A prosthetic spring foot needs a foot-shaped cover that fills a size 42 shoe and can be taken off for service. Heights are from the floor, lengths from the ankle's vertical axis. The shoe's footbed lies at 14 mm under the toes and 24 mm under the heel. Inside are two carbon leaves in a 0.8 mm sock. The front leaf ends 188 mm ahead, is 56 mm wide with 20 mm corners and about 5 mm thick, and its underside is at 17 mm. The heel leaf ends 54 mm behind, is 48 mm wide with 20 mm corners and about 4 mm thick, with its underside at 27 mm. The front leaf rises out through the ankle, 48 mm wide and 10 mm thick, about 16 mm behind the axis; the ankle's metal fittings begin at 112 mm. Inside the cover, bolts and two plates 44 mm wide clamp the leaves together, 51 to 76 mm ahead and 19 to 51 mm up. A 150 kg wearer presses 1,470 N through heel or toe at each step, in sweat and rain. 2,500 a year.

The cover has to stretch over the leaves and come off again, so I mould it in soft TPE. It forms between two side halves over a loose last. The last is about 80 mm wide at the forefoot and leaves through an ankle opening 80 mm long and 51 mm wide, so the shell must peel off it. That calls for a thin, even wall, 2.2 mm.

The leaves would slide about in a plain hollow. Close pockets take their ends, 20 mm deep at the toe and 12 mm at the heel, with 0.1 mm of play round the sock's edge and a flat roof about 3 mm thick. The leaves taper, so the roof touches the sock at the pocket's mouth and stands 0.5 to 0.6 mm off it at the tip. The pockets make the toe the thickest place, so the material enters there. The top stops at 105 mm, below the ankle's fittings, and ends in a rim 4 mm thick that turns inward and stiffens the mouth. Four shallow grooves mark the toes.

The model, in FreeCAD:

```python
"""Foot shell."""

import math
import FreeCAD as App
import Part
from FreeCAD import Vector

UP = Vector(0, 0, 1)
INNER = Vector(0, 1, 0)


def sin(degrees):
    return math.sin(math.radians(degrees))


def cos(degrees):
    return math.cos(math.radians(degrees))


FOOT_ROWS = (
    (8, -192, 54, 39, 2.5, 2.7, -115),
    (20, -198, 61, 43, 2.5, 2.7, -115),
    (31, -197, 63, 43, 2.5, 2.7, -112),
    (39, -186, 63, 41, 2.5, 2.6, -100),
    (45, -155, 63, 39, 2.4, 2.5, -75),
    (53, -122, 62, 37, 2.3, 2.4, -48),
    (65, -94, 60, 34, 2.2, 2.3, -24),
    (80, -68, 56, 31, 2.2, 2.3, -6),
    (95, -48, 52, 30, 2.2, 2.4, 4),
    (112, -38, 51, 30, 2.3, 2.5, 8),
)

FOOTBED = ((-230, 14), (-70, 14, 150), (20, 24, 150), (90, 24))  # 10 mm heel height
SHELL_TOP, SHELL_WALL, SHELL_RIM, SOCK_WALL = 105, 2.2, 4, 0.8
TOE_CLEFTS = ((14, -150), (-2, -158), (-16, -154), (-28, -146))  # y, and x of the root
LEAF_BACK = 23
LEAF_TOP = 157
LEAF_HALF = 24
TOE_HALF = 28
TOE_R = 20
HEEL_T, HEEL_R, LEAF_SLOPE, HEEL_SLOPE, LEAF_BEND, HEEL_BEND = (6, 6, 5.5, 5, 4.5, 3.5), 20, 20, 23, 80, 35
LEAF_UPRIGHT = 37
TOE_L = 68
LAP_START = 12
HEEL_FLAT = 22
LEAF_FLOORS = [FOOTBED[k][1] + SHELL_WALL + SOCK_WALL for k in (0, -1)]


def trace(start, heading, path):
    """The places (point, heading) at the start and end of each step of a leaf's path, and at the middle of an arc."""
    here, steps = Vector(start), []
    for step in path:
        if isinstance(step, tuple):
            radius = math.copysign(step[0], step[1])
            centre = here + Vector(-sin(heading), cos(heading), 0) * radius
            steps.append([(centre + Vector(sin(h), -cos(h), 0) * radius, h) for h in (heading, heading + step[1] / 2, heading + step[1])])
        else:
            steps.append([(here + Vector(cos(heading), sin(heading), 0) * run, heading) for run in (0, step)])
        here, heading = steps[-1][-1]
    return steps


LEAF_RUN = (LEAF_TOP - LEAF_UPRIGHT - LEAF_BEND - LEAF_FLOORS[0]) / sin(LEAF_SLOPE)
LEAF = trace(Vector(LEAF_BACK, LEAF_TOP, 0), -90, [LEAF_UPRIGHT, (LEAF_BEND, LEAF_SLOPE - 90), LEAF_RUN, (LEAF_BEND, -LEAF_SLOPE), TOE_L])
HEEL_START = (LEAF[2][-1][0] + Vector(cos(LEAF_SLOPE), sin(LEAF_SLOPE), 0) * LAP_START
              - Vector(-sin(LEAF_SLOPE), cos(LEAF_SLOPE), 0) * HEEL_T[0])
HEEL_LAP = LEAF_RUN - LAP_START
HEEL_RISE = HEEL_LAP * sin(LEAF_SLOPE) + HEEL_BEND * (2 * cos(HEEL_SLOPE) - cos(LEAF_SLOPE) - 1)
HEEL_RUN = (HEEL_START.y + HEEL_RISE - LEAF_FLOORS[1]) / sin(HEEL_SLOPE)
HEEL = trace(HEEL_START, LEAF_SLOPE, [HEEL_LAP, (HEEL_BEND, -LEAF_SLOPE - HEEL_SLOPE), HEEL_RUN, (HEEL_BEND, HEEL_SLOPE), HEEL_FLAT])
TOE_X, HEEL_X = LEAF[-1][-1][0].x, HEEL[-1][-1][0].x
POCKETS = [(-220, TOE_X + 20, LEAF_FLOORS[0] + 5), (HEEL_X - 12, 90, LEAF_FLOORS[1] + 3.9)]
POCKET_ROOF, POCKET_PLAY = 4, 0.1


def corners(points):
    """The edges round a polygon whose corners (u, v, radius) may be rounded: (start, end) or (start, middle, end)."""
    flat, runs = [Vector(p[0], p[1], 0) for p in points], []
    for k, p in enumerate(points):
        here = flat[k]
        if len(p) < 3:
            runs.append((here,))
            continue
        a, b = (flat[k - 1] - here).normalize(), (flat[(k + 1) % len(flat)] - here).normalize()
        half = math.acos(a.dot(b)) / 2
        reach, rise = p[2] / math.tan(half), p[2] / math.sin(half) - p[2]
        runs.append((here + a * reach, here + (a + b).normalize() * rise, here + b * reach))
    edges = []
    for run, following in zip(runs, runs[1:] + runs[:1]):
        if len(run) == 3:
            edges.append(run)
        if (run[-1] - following[0]).Length > 1e-6:
            edges.append((run[-1], following[0]))
    return edges


def face_of(edges):
    return Part.Face(Part.Wire([(Part.Arc(*e) if len(e) == 3 else Part.LineSegment(*e)).toShape() for e in edges]))


def outline(points):
    return face_of(corners(points))


def panel(u0, u1, v0, v1, r):
    return outline([(u, v, r) for u, v in ((u0, v0), (u1, v0), (u1, v1), (u0, v1))])


def belt(circles, grow=0):
    """The outline of a band drawn round circles (u, v, radius), listed anticlockwise."""
    def on(c, t):
        return Vector(c[0] + (c[2] + grow) * math.cos(t), c[1] + (c[2] + grow) * math.sin(t), 0)

    pairs = list(zip(circles, [*circles[1:], circles[0]]))
    turns = [math.atan2(b[1] - a[1], b[0] - a[0]) - math.acos((a[2] - b[2]) / math.dist(a[:2], b[:2])) for a, b in pairs]
    edges = []
    for k, (a, b) in enumerate(pairs):
        before, after = turns[k - 1], turns[k]
        edges += [(on(a, before), on(a, before + (after - before) % math.tau / 2), on(a, after)), (on(a, after), on(b, after))]
    return face_of(edges)


def raised(face, z, height):
    """A flat outline, extruded upwards from z."""
    return face.translated(UP * z).extrude(UP * height)


def across(points, half):
    """A side outline (x, z), extruded to both sides."""
    side = outline(points)
    side.rotate(Vector(0, 0, 0), Vector(1, 0, 0), 90)
    side.translate(INNER * -half)
    return side.extrude(INNER * (2 * half))


def even(rows, count):
    """Rows at even steps, on curves that pass through the given ones and never overshoot them."""
    steps = [math.hypot(b[0] - a[0], max(abs(v - u) for u, v in zip(a[1:4], b[1:4]))) for a, b in zip(rows, rows[1:])]
    rates = [[(v - u) / h for u, v in zip(a, b)] for a, b, h in zip(rows, rows[1:], steps)]
    inner = [[2 * p * q / (p + q) if p * q > 0 else 0 for p, q in zip(a, b)] for a, b in zip(rates, rates[1:])]
    slopes, out = [rates[0], *inner, rates[-1]], []
    for i in range(count):
        s, k = i * sum(steps) / (count - 1), 0
        while k < len(steps) - 1 and s > steps[k]:
            s, k = s - steps[k], k + 1
        t, h = s / steps[k], steps[k]
        weights = ((1 + 2 * t) * (1 - t) ** 2, t * t * (3 - 2 * t), t * (1 - t) ** 2 * h, t * t * (t - 1) * h)
        out.append([sum(w * v for w, v in zip(weights, four)) for four in zip(rows[k], rows[k + 1], slopes[k], slopes[k + 1])])
    return out


def girth(row, count=32, fine=360):
    """Evenly spaced points round one level of a skin."""
    z, front, rear, half, n_front, n_rear, mid = row
    line = []
    for k in range(fine + 1):
        c, s = -math.cos(k * math.tau / fine), -math.sin(k * math.tau / fine)
        reach, n = (rear - mid, n_rear) if c > 0 else (mid - front, n_front)
        r = (abs(c) ** n + abs(s) ** n) ** (-1 / n)
        line.append(Vector(mid + reach * r * c, half * r * s, z))
    run = [0.0]
    for a, b in zip(line, line[1:]):
        run.append(run[-1] + (b - a).Length)
    points, i = [], 0
    for k in range(count):
        s = run[-1] * (k + 0.5) / count
        while run[i + 1] <= s:
            i += 1
        points.append(line[i] + (line[i + 1] - line[i]) * ((s - run[i]) / (run[i + 1] - run[i])))
    return points


def skin(rows, depth=0, levels=30):
    """The smooth solid through the rows, or the one that lies so deep under its surface."""
    grid, wires = [girth(row) for row in even(rows, levels)], []
    for i, level in enumerate(grid):
        points = []
        for k, point in enumerate(level):
            rise = grid[min(i + 1, levels - 1)][k] - grid[max(i - 1, 0)][k]
            sunk = point - (level[(k + 1) % len(level)] - level[k - 1]).cross(rise).normalize() * depth
            points.append(sunk + rise * ((point.z - sunk.z) / rise.z) if i in (0, levels - 1) else sunk)
        curve = Part.BSplineCurve()
        curve.interpolate(Points=points, PeriodicFlag=True, Parameters=[float(k) for k in range(len(points) + 1)])
        wires.append(Part.Wire([curve.toShape()]))
    return Part.makeLoft(wires, True, False, False, 8)


def under_footbed(lift):
    return across([(p[0], p[1] + lift, *p[2:]) for p in FOOTBED] + [(FOOTBED[-1][0], -5), (FOOTBED[0][0], -5)], 70)


def pocket_walls(x0, x1, top, plan):
    """What stands round a leaf's end."""
    gap = SOCK_WALL + POCKET_PLAY
    walls = across(((x0, 0), (x1, 0), (x1, top + POCKET_ROOF), (x0, top + POCKET_ROOF)), 60)
    return walls.cut(raised(outline(plan).makeOffset2D(gap), 0, top + gap))


def last(depth, top):
    """The foot's form at that depth under the shell's skin."""
    form = skin(FOOT_ROWS, depth).common(Part.makeBox(600, 600, top, Vector(-300, -300, 0)))
    form = form.cut(under_footbed(depth))
    if depth:
        for (x0, x1, roof), plan in zip(POCKETS, (toe_plan(), heel_plan())):
            form = form.cut(pocket_walls(x0, x1, roof, plan))
    return form


def ankle_opening():
    """The way through the shell's rolled rim."""
    circles = [(-18, 0, 17), (17, -4, 21.5), (27, 0, 18), (17, 4, 21.5)]
    opening = raised(belt(circles), SHELL_TOP - SHELL_RIM - 1, SHELL_RIM + 1)
    opening = opening.fuse(raised(belt(circles, 12), SHELL_TOP, 30)).removeSplitter()
    step = [f for f in opening.Faces if f.BoundBox.ZLength < 0.01 and abs(f.CenterOfMass.z - SHELL_TOP) < 0.01][0]
    return opening.makeFillet(1.5, min(step.Wires, key=lambda w: w.Length).Edges)


def foot_form():
    core = skin(FOOT_ROWS, 0.9)
    clefts = [raised(panel(-210, root, y - 1.2, y + 1.2, 1), 18, 40).cut(core) for y, root in TOE_CLEFTS]
    form = last(0, SHELL_TOP)
    form = form.makeFillet(2.2, max(form.Faces, key=lambda f: f.CenterOfMass.z).Edges)
    for cleft in clefts:
        form = form.cut(cleft)
    return form


def both_sides(half):
    return half + [(p[0], -p[1], *p[2:]) for p in half[::-1]]


def toe_plan():
    (narrow, _), (wide, _) = LEAF[2]
    return both_sides([(30, LEAF_HALF), (narrow.x, LEAF_HALF), (wide.x, TOE_HALF), (TOE_X, TOE_HALF, TOE_R)])


def heel_plan():
    return both_sides([(HEEL_X, LEAF_HALF, HEEL_R), (-80, LEAF_HALF)])


shell = foot_form()
shell = shell.cut(last(SHELL_WALL, SHELL_TOP - SHELL_RIM))
shell = shell.cut(ankle_opening())

result = shell
Part.show(result)
```
